Two circuit boards sit one above the other on four M2 screws, and the upper one carries a gyro. Motors shake the frame at some 750 Hz, and the boards must not touch the screws. We need a soft mount for each board at each screw, eight a craft, 24,000 a year.

Measure from the screw's axis and the board's underside. Each board is 1 mm thick, with a 3 mm hole whose centre lies 2.4 mm from two edges. The mount may not stand past those edges. Mounts are stacked directly on each other, and a connector 2.9 mm tall on the lower board must clear the upper one. The lower board runs hot. The mount should stay in its board while the stack is put together.

Silicone stays soft on a hot board, and a grommet shape holds itself in place. Its 3 mm neck fills the board's hole, and a head on each side, 4.5 mm across, keeps it buttoned in. At 2.25 mm radius the heads stop just inside the board's edges.

The grommet is 4.5 mm tall: 1 mm of neck between two heads of 1.75 mm. Stacked, that sets the boards 4.5 mm apart and leaves 3.5 mm between them, 0.6 mm more than the connector needs.

A 2.1 mm hole passes the screw and leaves 0.45 mm of rubber between it and the board. The heads are rounded by 0.6 mm, so they squeeze through the hole more easily.

The groove would lock in a mould that opened along the axis. The mould therefore splits on a plane through the axis, round a core pin that is drawn first. How well it quiets the gyro is a matter for a flight test.

The model, in FreeCAD:

```python
"""Damper. z = 0 is the underside of the lower head; the board's underside lies at z = 1.75."""

import FreeCAD as App
import Part
from FreeCAD import Vector

SCREW_HOLE = 2.1
DAMPER_D, DAMPER_H, DAMPER_NECK, DAMPER_R = 4.5, 4.5, 3, 0.6
BOARD_T = 1

half = (DAMPER_H - BOARD_T) / 2
head = Part.makeCylinder(DAMPER_D / 2, half)
head = head.makeFillet(DAMPER_R, [e for e in head.Edges if isinstance(e.Curve, Part.Circle)])
upper_head = head.translated(Vector(0, 0, half + BOARD_T))
neck = Part.makeCylinder(DAMPER_NECK / 2, DAMPER_H)
damper = neck.multiFuse([head, upper_head]).removeSplitter()
damper = damper.cut(Part.makeCylinder(SCREW_HOLE / 2, DAMPER_H))

result = damper
Part.show(result)
```
